A ceiling-hung water cannon of up to 10 kg needs the piece that joins its neck to the supply pipe, 1,500 a year. Above is a flat DN25 PN16 flange, 115 mm across and 16 mm thick, with a 2 mm gasket and four 14 mm holes for M12 x 30 screws on an 85 mm circle; one fitter tightens them overhead. Measured down from the joint face, the neck has an M38 x 1.5 thread to 13 mm, a 2 mm O-ring in a 35.7 mm groove from 13 to 16 mm, a shoulder at 16 mm, and a 42.95 mm shank below; a cable coupling strapped to that shank starts at 36 mm. The joint sees 1.6 MPa at test and 175 N of recoil 380 mm below the face, and the neck must not unscrew under 10 N m either way, indoors under dripping pipes.

Three things shape this flange: one fitter working overhead, a bending load of 175 N × 0.38 m = 67 N m, and a neck that must not unscrew.

The M12 holes are tapped, so nobody holds a nut. Nuts would also catch the 66 mm collar as they turn, for its edge is only 9.5 mm from the screw centres. The flange is 12 mm thick, which uses all the thread that a 30 mm screw has left after 16 mm of flange and 2 mm of gasket.

The collar runs down to 35 mm, just short of the cable coupling, and guides the shank in a 43 mm bore. Its 11.5 mm wall takes three M8 set screws, 23 mm below the face, which lock the neck. Above the shoulder a 39 mm bore squeezes the O-ring by 0.35 mm.

It is turned from 6061 from both sides, tapped and cross-drilled. Bare 6061 stands the drips indoors, and aluminium keeps the lift light.

The part in FreeCAD (millimetres):

```python
"""Inlet flange."""

import math
import FreeCAD as App
import Part
from FreeCAD import Vector

RELIEF_W = 3
FLANGE_D, FLANGE_T, FLANGE_PCD, FLANGE_BOLT, COLLAR_D, COLLAR_Z = 115, 12, 85, 12, 66, -35  # four screws, as the standard has them
NECK_D = 43
NECK_THREAD = 38
NECK_SEAT_Z = -16
LOCK_SCREW, LOCK_Z, LOCK_ANGLES = 8, -23, (90, 210, 330)
sin, cos = (lambda a, f=f: f(math.radians(a)) for f in (math.sin, math.cos))
FLANGE_OUT = [(COLLAR_D - 5, COLLAR_Z), (COLLAR_D, COLLAR_Z + 2.5), (COLLAR_D, -FLANGE_T), (FLANGE_D - 2, -FLANGE_T), (FLANGE_D, 1 - FLANGE_T), (FLANGE_D, -0.5), (FLANGE_D - 1, 0)]
FLANGE_IN = [(NECK_D + 2, COLLAR_Z), (NECK_D, COLLAR_Z + 1), (NECK_D, NECK_SEAT_Z), (NECK_THREAD + 2, NECK_SEAT_Z), (NECK_THREAD + 1, NECK_SEAT_Z + 0.5),
             (NECK_THREAD + 1, NECK_SEAT_Z + RELIEF_W), (NECK_THREAD, NECK_SEAT_Z + RELIEF_W), (NECK_THREAD, 0)]


def bolt_circle(pcd, start=45, count=4):
    return [(pcd / 2 * cos(start + 360 * k / count), pcd / 2 * sin(start + 360 * k / count)) for k in range(count)]


def turned(outside, inside):
    """The section of a round piece, to be revolved about z."""
    points = [Vector(d / 2, 0, z) for d, z in outside + inside[::-1]]
    return Part.Face(Part.makePolygon(points + points[:1]))


def make_inlet_flange():
    body = turned(FLANGE_OUT, FLANGE_IN).revolve(Vector(0, 0, 0), Vector(0, 0, 1), 360)
    holes = [Part.makeCylinder(FLANGE_BOLT / 2, FLANGE_T, Vector(x, y, -FLANGE_T)) for x, y in bolt_circle(FLANGE_PCD, 0)]
    # lock screws, from the axis out through the collar
    holes += [Part.makeCylinder(LOCK_SCREW / 2, COLLAR_D, Vector(0, 0, LOCK_Z), Vector(cos(a), sin(a), 0)) for a in LOCK_ANGLES]
    for hole in holes:
        body = body.cut(hole)
    return body


result = make_inlet_flange()
Part.show(result)
```
